Outer guard of a 500 g sumo robot, around its sensors and over its tyres. Datum: deck's top face under the wheel axis; front is -y, z up, mm.

1. Deck slots 4.8 wide, 2.8 long, at x = ±8.3 and ±24.95, rear edges at y = -61.1, locate it.
2. Two threaded lugs, 5 x 9 x 3, are joined inside it; their screws are at (±42.0, -46.4).
3. Sensors 8.8 wide, tops at z = 9.2, must see out. Face centres: (0, -57.4) ahead; (±14.7, -56.4) turned 15° outward; (±28.8, -55.4) turned 30°; (±43, -35.8) sideways.
4. Wires rise at (±43, -60).
5. Tyres: radius 15.4 about y = 0, z = 6, from x = ±27 to ±47.
6. Battery leads reach z = 29 near y = -7; the guard must land first there when the robot is thrown on its back.
7. Loads: 100 N rearward at the front, z = 9.4; 15 N down on top.
8. Width limit 100. 120 a year.

The 100 N crash sets the material. The front stands on four legs between the sensor windows. Two legs sharing the load see about 270 MPa where they join the wall, so I take S355 in 1.21 mm sheet; S235 would yield.

One laser-cut blank with four bends makes front, corners and sides, with no tooling. The front leans back 23°, the corners 30° and the sides 24°.

The front windows are open at the bottom and end at z = 9.4, just above the sensors. Under each leg a tenon, 4 mm wide and 1.5 mm long, drops into its deck slot with 0.4 mm of play and bears on the slot's rear edge in a crash. Each side stands on an 8.8 mm foot beside its lug, and each corner is notched 4.2 mm high for the wires.

A horn runs back from each side over the tyre, at least 4 mm clear of it. Its top is at about z = 32, above the battery leads.

CAD program (CadQuery, mm):

```python
"""Shell."""

from math import atan, cos, degrees, radians, sin, tan
import cadquery as cq

SHEET = 1.21  # 18 gauge
FRONT_WALL = (0, -62.8, 0, 23)
CORNER_WALL = (39.5, -62.8, 39, 30)
SIDE_WALL = (47, -55, 88.5, 24)
SHELL_BEND_R = 1.3
WINDOW_Z, SHOULDER_Z, NOTCH_Z, CREST_Z, DIP_Z = 9.4, 17, 4.2, 26, 21.5
FRONT_LEGS = [((4.4, 4.4), (11.5, 12.2)), ((19.7, 21.4), (26.2, 28.5))]  # x of each edge, at the window's top and at the foot
CREST_X, CREST_FLANK, CREST_R = (10, 21.4), (26, 20.5), 1.5
CORNER_LEG = [(37.4, WINDOW_Z), (40.5, 0.8), (42.4, 0.8), (41.5, NOTCH_Z)]  # x, z
SIDE_FOOT_Y = (-54.4, -45.6)
SIDE_Y, SIDE_WINDOW_W, SIDE_WINDOW_Z = -35.8, 9.6, 10.1
SKIRT_FRONT_Y, SKIRT_Z, SKIRT_REAR = -44, (2.2, 3.1), (-21.3, 4)
HORN_UNDER = [(-21.8, 12.5), (-10.5, 24.8), (7.8, 24.4)]  # y, z: an arc round the tyre
HORN_OVER = [(6, 31), (-8.5, 31.8), (-27.5, 23)]
HORN_R = 0.8
TENON_W = 4
TENON_L = 1.5
TENON_X = [(inner[1] + outer[1]) / 2 for inner, outer in FRONT_LEGS]


def wall(x, y, turn, lean):
    """The outer face of a shell wall: x runs along its foot, y up its slope."""
    t, a = radians(turn), radians(lean)
    return cq.Plane(
        origin=(x, y, 0),
        xDir=(cos(t), sin(t), 0),
        normal=(sin(t) * cos(a), -cos(t) * cos(a), sin(a)),
    )


def on_wall(plane, z, x=None, y=None):
    """The wall's point at height z and at the given x or y, in the wall's own coordinates."""
    up = z / plane.yDir.z
    start = plane.origin + plane.yDir * up
    along = (x - start.x) / plane.xDir.x if y is None else (y - start.y) / plane.xDir.y
    return along, up


class Fold:
    """The bend from one wall to the next, between two heights."""

    def __init__(self, first, second, low, high):
        angle = first.zDir.getAngle(second.zDir)
        self.angle = degrees(angle)
        self.along = first.zDir.cross(second.zDir).normalized()
        run = (second.origin - first.origin).dot(second.zDir) / first.xDir.dot(second.zDir)
        foot = first.origin + first.xDir * run
        corner = [foot + self.along * (z / self.along.z) for z in (low, high)]
        setback = (SHELL_BEND_R + SHEET) * tan(angle / 2)
        self.across = self.along.cross(first.zDir)
        self.start = [p - self.across * setback for p in corner]
        ends = [p + self.along.cross(second.zDir) * setback for p in corner]
        self.leaves = [first.toLocalCoords(p).toTuple()[:2] for p in self.start]
        self.reaches = [second.toLocalCoords(p).toTuple()[:2] for p in ends]


FRONT, CORNER, SIDE = wall(*FRONT_WALL), wall(*CORNER_WALL), wall(*SIDE_WALL)
FOLDS = [Fold(FRONT, CORNER, WINDOW_Z, SHOULDER_Z), Fold(CORNER, SIDE, NOTCH_Z, SHOULDER_Z)]


def near(plate, plane, *points):
    """The plate's edges that run through the sheet at the given points of its wall."""
    middles = [plane.toWorldCoords((p[0], p[1], -SHEET / 2)) for p in points]
    edges = plate.edges().vals()
    return plate.newObject([min(edges, key=lambda e: (e.Center() - m).Length) for m in middles])


def front_plate():
    def at(x, z):
        return on_wall(FRONT, z, x=x)

    foot = SHEET * FRONT.zDir.z  # the inner edge stands on the deck
    legs = [p for inner, outer in FRONT_LEGS for p in (at(inner[0], WINDOW_Z), at(inner[1], foot), at(outer[1], foot), at(outer[0], WINDOW_Z))]
    crest = [at(x, CREST_Z) for x in CREST_X]

    # the dip is an arc that lies level at the middle of the car
    dip = at(0, DIP_Z)
    run, rise = crest[0][0] - dip[0], crest[0][1] - dip[1]
    dip_r = (run**2 + rise**2) / (2 * rise)
    half = atan(rise / run)
    dip_mid = (dip[0] + dip_r * sin(half), dip[1] + dip_r * (1 - cos(half)))

    plate = (
        cq.Workplane(FRONT)
        .polyline([at(0, WINDOW_Z), *legs, *FOLDS[0].leaves])
        .threePointArc(at(*CREST_FLANK), crest[1])
        .lineTo(*crest[0])
        .threePointArc(dip_mid, dip)
        .close()
        .extrude(-SHEET)
    )
    plate = near(plate, FRONT, *crest).fillet(CREST_R)
    tenons = (
        cq.Workplane(FRONT)
        .pushPoints([at(x, foot) for x in TENON_X])
        .rect(TENON_W, 2 * TENON_L)
        .extrude(-SHEET)
    )
    return plate.union(tenons)


def corner_plate():
    leg = [on_wall(CORNER, z, x=x) for x, z in CORNER_LEG]
    return (
        cq.Workplane(CORNER)
        .polyline([FOLDS[0].reaches[0], *leg, *FOLDS[1].leaves, FOLDS[0].reaches[1]])
        .close()
        .extrude(-SHEET)
    )


def side_plate():
    def at(y, z):
        return on_wall(SIDE, z, y=y)

    foot = SHEET * SIDE.zDir.z
    front, rear = SIDE_Y - SIDE_WINDOW_W / 2, SIDE_Y + SIDE_WINDOW_W / 2
    skirt = [at(SKIRT_FRONT_Y, SKIRT_Z[0]), at(front, SKIRT_Z[0]), at(front, SIDE_WINDOW_Z), at(rear, SIDE_WINDOW_Z), at(rear, SKIRT_Z[1]), at(*SKIRT_REAR)]
    under, over = [at(*p) for p in HORN_UNDER], [at(*p) for p in HORN_OVER]
    plate = (
        cq.Workplane(SIDE)
        .polyline([over[2], *reversed(FOLDS[1].reaches), *(at(y, foot) for y in SIDE_FOOT_Y), *skirt, under[0]])
        .threePointArc(under[1], under[2])
        .lineTo(*over[0])
        .threePointArc(over[1], over[2])
        .close()
        .extrude(-SHEET)
    )
    return near(plate, SIDE, under[2], over[0], skirt[0], skirt[-1]).fillet(HORN_R)


def bend(fold):
    axis_y = -(SHELL_BEND_R + SHEET)
    return (
        cq.Workplane(cq.Plane(origin=fold.start[0], xDir=fold.along, normal=fold.across))
        .moveTo(0, -SHEET)
        .rect((fold.start[1] - fold.start[0]).Length, SHEET, centered=False)
        .revolve(fold.angle, (0, axis_y), (1, axis_y))
    )


shell = front_plate()
for piece in (bend(FOLDS[0]), corner_plate(), bend(FOLDS[1]), side_plate()):
    shell = shell.union(piece)

result = shell.mirror("YZ", union=True)
```
